Inside a drone's nose, flight controller and radio need a common platform that is shielded from vibration.

Datum: the centre line, at the two front rubber buffers; y runs rearward.
- Four rubber buffers with M3 threads, at x ±52, y 0 and x ±66, y 32.
- Flight controller: 84 x 44 mm with corners rounded by 4 mm, 33 g, centred at y = -4. Its gyroscopes dislike a platform that flexes.
- Radio: 52 x 30 mm, 20 g, centred at y = 34. Both are held by adhesive foam tape and need a flat face.
- The nose's wall crosses the centre line at y = -46. Two cover posts, 8 mm across, stand at x ±63, y = -36.
- Closed bay, now and then damp.
- 1,000 a year, without tooling.

Both units are light, so a flat sheet does, and laser cutting needs no tool. I take 5052-H32 aluminium, 2 mm thick: stiff between the buffers, and heavy enough beside 53 g of electronics to help the rubber work.

The outline is 152 mm wide and 88 mm long, which supports both units fully and leaves an edge round the outer buffers. A plain rectangle would strike the two cover posts, so the front corners are cut back and the front edge follows the nose to a shallow point at y = -38. That leaves about 8 mm to the wall for movement on the rubber.

Four holes of 3.4 mm take the buffers' screws. There are no other holes or bends, so the tape has an unbroken face. The corners have a radius of 5 mm to spare the wires, and the sheet is anodised against damp.

The part in FreeCAD (millimetres):

```python
"""Deck. The brief's datum, at the front buffers, lies at y = -244 here; z = 0 is the underside."""

import FreeCAD as App
import Part
from FreeCAD import Vector

DECK_POSTS = [(52, -244), (66, -212)]
DECK_T = 2
DECK = [(0, -282), (60, -264), (76, -222), (76, -194), (0, -194)]
SIDES = (1, -1)


def both(half):
    """The whole outline from the half that starts and ends on x = 0."""
    whole = [*half, *[(-x, y) for x, y in half[-2:0:-1]]]
    return [p for k, p in enumerate(whole) if p[0] or p[1] != whole[k - 1][1]]


def mirrored(points):
    return [(side * p[0], *p[1:]) for side in SIDES for p in points]


points = [Vector(x, y, 0) for x, y in both(DECK)]
deck = Part.Face(Part.makePolygon([*points, points[0]])).extrude(Vector(0, 0, DECK_T))
corners = [e for e in deck.Edges if e.BoundBox.ZLength > DECK_T / 2]
deck = deck.makeFillet(5, corners)
for x, y in mirrored(DECK_POSTS):
    deck = deck.cut(Part.makeCylinder(1.7, DECK_T + 2, Vector(x, y, -1)))

result = deck
Part.show(result)
```
